- Drives one rubber track of a crawler that cleans solar panels.
- Track: T10 belt of 128 teeth, 60 mm wide, with a guide rib 13 mm wide and 6.5 mm high along its middle. The idler has the same pitch diameter and sits 450 mm away.
- Datum: the belt's mid-plane.
- Shaft: 15 mm, with a 5 x 5 x 20 key. A 20 mm collar ends 11 mm inboard; the seat beyond it is 21.5 mm long and ends in an M6 thread for a 22 mm washer.
- The shaft's bearing housing, 42 mm across, reaches to 18 mm inboard of the datum.
- A guard stands 34 mm outboard.
- Torque: 8.5 N m rated, 12 N m peak, both ways, at 52 rpm.
- Wet, gritty, outdoors. It must come off outward by hand after one screw.
- Quantity: 400 a year.

The belt length fixes the teeth: 128 less two straight runs of 45 leaves 38. T10 toothed bar can be ordered with 38 teeth in 6061, so I saw a blank from it and turn the rest; no teeth need cutting.

The rim is 62 mm wide for the 60 mm belt. A central groove, 15 mm wide and 7.5 mm deep, gives the guide rib 1 mm of room on each side and below.

Both faces are cupped to 109 mm, leaving a 22 mm web. The inner cup lets the bearing housing reach inside the pulley, which shortens the shaft's overhang. The web is 0.5 mm longer than the shaft's seat, so the washer clamps it against the collar.

Eight 24 mm holes take about 0.2 kg out of the web. The keyway is broached. At 12 N m the key carries 12 / 0.0075 = 1600 N on about 2 x 15 mm, or 53 MPa, which 6061-T6 bears easily.

CAD program (CadQuery, mm):

```python
"""Drive pulley. Turned from stock T10 toothed bar."""

from math import pi
import cadquery as cq

EDGE = 0.5  # lead-in on turned corners
BEARING = {6000: (10, 26, 8, 15.1), 6002: (15, 32, 9, 20.4), 2202: (15, 35, 14, 19)}  # bore, outside, width, inner ring
KEY = {4: (14, 2.5, 1.8), 5: (20, 3, 2.3)}  # DIN 6885: length, depth in the shaft, depth in the hub
T10_PITCH = 10
T10_UNDERSIZE = 1.85
T10_GAP = (2.6, 6.6, 4.2)
TRACK_TEETH = 38
RIB_H = 6.5
PULLEY_D, PULLEY_W, PULLEY_WEB, PULLEY_CUP = TRACK_TEETH * T10_PITCH / pi - T10_UNDERSIZE, 62, 22, 109
PULLEY_HOLES, PULLEY_HOLE_D, PULLEY_PCD, GUIDE_W, GUIDE_PLAY = 8, 24, 72, 15, 1
PULLEY_GROOVE_D = PULLEY_D - 2 * (RIB_H + GUIDE_PLAY)


def keyway(d, size):
    return cq.Workplane("XY").box(d / 2 + KEY[size][2], size, PULLEY_W, centered=(False, True, True))


def tooth_gaps(teeth, outside):
    """The gaps of a T10 pulley; one lies on +x."""
    depth, wide, narrow = T10_GAP
    gap = (
        cq.Workplane("XY")
        .polyline([
            (-depth, -narrow / 2), (0, -wide / 2), (1, -wide / 2),
            (1, wide / 2), (0, wide / 2), (-depth, narrow / 2),
        ])
        .close()
        .extrude(PULLEY_W, both=True)
        .val()
    )
    return cq.Workplane("XY").polarArray(outside / 2, 0, 360, teeth).eachpoint(lambda loc: gap.moved(loc))


def track_wheel(d, bore):
    """Wheel that is cupped on both sides, with a groove for the track's guide rib."""
    w, web, guide = PULLEY_W / 2, PULLEY_WEB / 2, GUIDE_W / 2
    r, groove, cup = d / 2, PULLEY_GROOVE_D / 2, PULLEY_CUP / 2
    windows = (
        cq.Workplane("XY")
        .polarArray(PULLEY_PCD / 2, 180 / PULLEY_HOLES, 360, PULLEY_HOLES)
        .circle(PULLEY_HOLE_D / 2)
        .extrude(w, both=True)
    )
    return (
        cq.Workplane("XZ")
        .polyline([
            (r, -w), (r, -guide), (groove, -guide), (groove, guide), (r, guide), (r, w),
            (cup, w), (cup, web), (bore / 2, web), (bore / 2, -web), (cup, -web), (cup, -w),
        ])
        .close()
        .revolve(360, (0, 0, 0), (0, 1, 0))
        # outer corners: the rims, the groove's mouth and the bore
        .edges("%CIRCLE")
        .filter(lambda e: e.radius() > r - 0.01 or e.radius() < bore / 2 + 0.01 or abs(e.Center().z) > w - 0.01)
        .chamfer(EDGE)
        .cut(windows)
    )


d = BEARING[6002][0]
result = (
    track_wheel(PULLEY_D, d)
    .cut(tooth_gaps(TRACK_TEETH, PULLEY_D))
    .cut(keyway(d, 5))
)
```
